Between a drone's 2 mm hub plate and the bracket of a landing leg, this piece must bring the leg's load to two arm hinge blocks above the hub plate. From the hub's centre, x outward, the blocks take M3 screws at (95.4, ±23.3) and (126.8, ±36.3), and the bracket, 36.3 mm wide, has M3 screws at (97.7, 14.8), (99.3, −15.5), (129.7, 16.5) and (131.3, −13.8). A hard landing pushes up with 170 N at x = 268, folded arms hang down from radius 144, and 80 pieces are needed a year for outdoor use.

The foot stands far outside the screws, so the landing arrives as a moment. About the inner block screws it presses the plate up at the outer pair with 170 × (268 − 95.4) / 31.4 = 930 N, half on each side. That force acts 18 mm from the bracket's edge.

Taking half the plate's length, 24 mm, as the part that bends, 4 mm of aluminium 6061-T6 sees 465 × 18 / (24 × 4² / 6) = 130 MPa. A second 2 mm plate would share the load equally with the hub plate, and both would see 260 MPa, close to yield. So the plate is 4 mm, cut by laser.

Its outline widens outward from 52 to 87 mm, following the block screws, and ends inside a radius of 140 mm, clear of the folded arms. All eight holes are 3.4 mm, and long screws pass through into blocks and bracket.

The part in CadQuery (millimetres):

```python
"""Gear plate."""

import cadquery as cq

CLEAR = {2: 2.4, 2.5: 2.9, 3: 3.4, 4: 4.5}  # ISO 273 clearance holes
ARMS = 8
AZIMUTHS = [22.5 + 360 / ARMS * k for k in range(ARMS)]
PIVOT_R = 159
BLOCK_SCREWS = [(x, y) for x in (-28, -62) for y in (-15, 15)]
GEAR_X, TOE_X = 138.5, 105  # the bracket is toed about TOE_X
LEG_TOE = 3
GEAR_PLATE_T, GEAR_PLATE_SIDE = 4, [(89, 26, 3), (131, 43.5, 4), (138, 20, 10)]  # takes the bracket's moment to the screws of two hinge blocks
BRACKET_SCREWS = [(x, y) for x in (-40, -8) for y in (-15.15, 15.15)]
UP = (0, 0, 1)


def plate(corners, thickness):
    """A plate with its outline through corners (x, y, radius)."""
    body = cq.Workplane("XY").polyline([c[:2] for c in corners]).close().extrude(thickness)
    for x, y, r in corners:
        body = body.edges(cq.selectors.NearestToPointSelector((x, y, thickness / 2))).fillet(r)
    return body


FOLDS = [cq.Location((0, 0, 0), UP, a) * cq.Location((PIVOT_R, 0, 0)) for a in AZIMUTHS]
GEAR = cq.Location((TOE_X, 0, 0), UP, LEG_TOE) * cq.Location((GEAR_X - TOE_X, 0, 0))


def plan(frames, points):
    """Where points of some frames lie, seen from above."""
    return [(f * cq.Location((x, y, 0))).toTuple()[0][:2] for f in frames for x, y in points]


def under_gear_plate(point):
    return abs(point[1]) < GEAR_PLATE_SIDE[1][1]


screws = [p for p in plan(FOLDS, BLOCK_SCREWS) if under_gear_plate(p) and p[0] > 0] + plan([GEAR], BRACKET_SCREWS)

result = (
    plate([*GEAR_PLATE_SIDE, *((x, -y, r) for x, y, r in GEAR_PLATE_SIDE[::-1])], GEAR_PLATE_T)
    .faces(">Z")
    .workplane(origin=(0, 0, 0))
    .pushPoints(screws)
    .hole(CLEAR[3])
)
```
